Two racks turn this shaft to work a valve. Heights are in mm from the rack centre line.

- Racks: module 2.5, 20 degrees, 54 wide, pitch lines 25 either side; 6.4 kN each if the valve jams.
- Bottom bush: bore 56, z = -74 to -67; above it a 52 x 2.5 O-ring in a 56.3 bore.
- Top bush: bore 35, z = 48 to 66; above it a 31 x 2.5 O-ring in a 35.3 bore, up to the housing's top at 74.
- The shaft enters from below, through the bottom bush.
- Stop cam: 12 thick, 36 square hole, underside at z = 35.5, slipped on from above.
- Circlip: 35 x 1.5, underside at 77.4.
- Below: 22 square drive to ISO 5211, reaching up to z = -52.
- Above: VDI/VDE 3845 shaft end, 20 over the housing.
- 800 a year.

Entry from below sets the diameters: all that lies above the bottom journal must pass its bush. The bottom journal is 55.76 mm, just over the 55 mm tooth tips, so the teeth pass its bush. The top journal is 34.82 mm.

The pitch lines give 20 teeth. Jammed, one tooth alone would see 6,400 / (54 × 2.5 × 0.32) = 148 MPa, which suits C45. The shaft is turned, hobbed and nickel plated against rust.

On both sides of the teeth it is necked to 43 mm, below the tooth roots, so the hob can run out. Above the upper neck it is milled to a 35.8 mm square for the cam, which rests on the ledges left below the flats.

The drive socket is 24 mm deep with 3.3 mm corner radii. At its corners 11.9 mm of steel remains to the floor of the O-ring groove. The top end has flats, a 4 mm slot and an M6 hole for the switch box.

The model, in CadQuery:

```python
"""Pinion."""

from math import acos, cos, pi, radians, sin, tan
import cadquery as cq

SOCKET_DEEP = 24
SQUARE = 22
SQUARE_SOCKET_R = 3.3
PLAY = 0.1
CASE_Z = 74
LOW_R = 28
HIGH_R = 17.5
DISC_T = 1.5
SHIM_T = 1.9
CLIP_T = 1.5
CLIP_R = 16.5
CLIP_Z = CASE_Z + DISC_T + SHIM_T
SHAFT_TOP, SHAFT_FLATS, SHAFT_FLATS_H, SHAFT_SLOT = CASE_Z + 20, 27, 11, 4  # VDI/VDE 3845
MODULE, TEETH, FACE_W, BACKLASH, PRESSURE_ANGLE = 2.5, 20, 54, 0.1, 20
PITCH_R, PITCH = MODULE * TEETH / 2, MODULE * pi
SHAFT_END = 1.5 - CASE_Z
WAIST = 21.5
JOURNAL_TOP = -48
LOW_SEAL_Z, HIGH_SEAL_Z, SEAL_W, SEAL_DEEP = -63.5, 70, 3.15, 1.9
CAM_Z = 35.5
CAM_T = 12
CAM_SQUARE = 36


def turned(points):
    return cq.Workplane("XZ").polyline(points).close().revolve(360, (0, 0, 0), (0, 1, 0))


def groove(floor, top, start, width):
    return [(floor, start), (top, start), (top, start + width), (floor, start + width)]


def drilled(d, depth, tap, tap_depth):
    """A blind hole down from z = 0, with the drill's point, and a thread at its major diameter."""
    mouth = [(tap / 2, 0), (tap / 2, -tap_depth), (d / 2, -tap_depth)]
    return turned([(0, 0), *mouth, (d / 2, -depth), (0, -depth - d / 2 * tan(radians(20)))])


SHAFT_TAP = (5, 19, 6, 16)


def flats(across, z, height):
    """What a mill takes away to leave two flats that face along Y."""
    return (
        cq.Workplane("XY", origin=(0, 0, z))
        .pushPoints([(0, across / 2 + 10), (0, -across / 2 - 10)])
        .box(60, 20, height, centered=(True, True, False))
    )


LOW_JOURNAL, HIGH_JOURNAL, TIP_R, CAM_TOP = LOW_R - 0.12, HIGH_R - 0.09, PITCH_R + MODULE, CAM_Z + CAM_T
PINION_OUTSIDE = [(LOW_JOURNAL - 0.5, SHAFT_END), (LOW_JOURNAL, SHAFT_END + 0.5), (LOW_JOURNAL, JOURNAL_TOP - 2), (TIP_R, JOURNAL_TOP), (WAIST, JOURNAL_TOP),
                  (WAIST, -FACE_W / 2), (TIP_R, -FACE_W / 2), (TIP_R, FACE_W / 2), (WAIST, FACE_W / 2), (WAIST, CAM_TOP - 1),
                  (WAIST - 1, CAM_TOP), (HIGH_JOURNAL, CAM_TOP), (HIGH_JOURNAL, SHAFT_TOP - 0.5), (HIGH_JOURNAL - 0.5, SHAFT_TOP)]
PINION_GROOVES = [groove(LOW_R - SEAL_DEEP - 0.05, LOW_R, LOW_SEAL_Z - SEAL_W / 2, SEAL_W), groove(HIGH_R - SEAL_DEEP - 0.05, HIGH_R, HIGH_SEAL_Z - SEAL_W / 2, SEAL_W),
                  groove(CLIP_R, HIGH_R, CLIP_Z - 0.1, CLIP_T + 0.1)]


def tooth_gap():
    """The gap between two involute teeth, about +X."""
    angle = radians(PRESSURE_ANGLE)
    base, root = PITCH_R * cos(angle), PITCH_R - 1.25 * MODULE
    half = (PITCH / 2 + BACKLASH) / 2 / PITCH_R - tan(angle) + angle
    turns = [(r, half + tan(acos(base / r)) - acos(base / r)) for r in (base + (TIP_R + 0.5 - base) * (k / 6) ** 2 for k in range(7))]
    flank = [(r * cos(a), r * sin(a)) for r, a in turns]
    other_flank = [(x, -y) for x, y in reversed(flank)]
    return (
        cq.Workplane("XY")
        .moveTo(root, -root * half)
        .lineTo(root, root * half)
        .lineTo(*flank[0])
        .spline(flank[1:], includeCurrent=True)
        .lineTo(*other_flank[0])
        .spline(other_flank[1:], includeCurrent=True)
        .close()
    )


gap = tooth_gap().extrude(FACE_W / 2).val()
gaps = (
    cq.Workplane("XY")
    .polarArray(0, 180 / TEETH, 360, TEETH)
    .eachpoint(lambda loc: gap.moved(loc), True)
)
squares = [flats(CAM_SQUARE - 2 * PLAY, CAM_Z, CAM_T), flats(SHAFT_FLATS, SHAFT_TOP - SHAFT_FLATS_H, SHAFT_FLATS_H)]
hole = drilled(*SHAFT_TAP).translate((0, 0, SHAFT_TOP))
slot = cq.Workplane("XY", origin=(0, 0, SHAFT_TOP - SHAFT_SLOT)).box(
    SHAFT_SLOT, 2 * HIGH_R, SHAFT_SLOT, centered=(True, True, False)
)  # lies along the valve's port, to show whether it is open
socket = (
    cq.Workplane("XY", origin=(0, 0, SHAFT_END))
    .rect(SQUARE, SQUARE)
    .extrude(SOCKET_DEEP)
    .edges("|Z")
    .fillet(SQUARE_SOCKET_R)
)

pinion = turned([(0, SHAFT_END), *PINION_OUTSIDE, (0, SHAFT_TOP)])
for g in PINION_GROOVES:
    pinion = pinion.cut(turned(g))
for s in squares:
    pinion = pinion.cut(s).cut(s.rotate((0, 0, 0), (0, 0, 1), 90))
pinion = pinion.cut(gaps).cut(gaps.translate((0, 0, -FACE_W / 2)))
pinion = pinion.cut(slot).cut(hole).cut(socket)

result = pinion
```
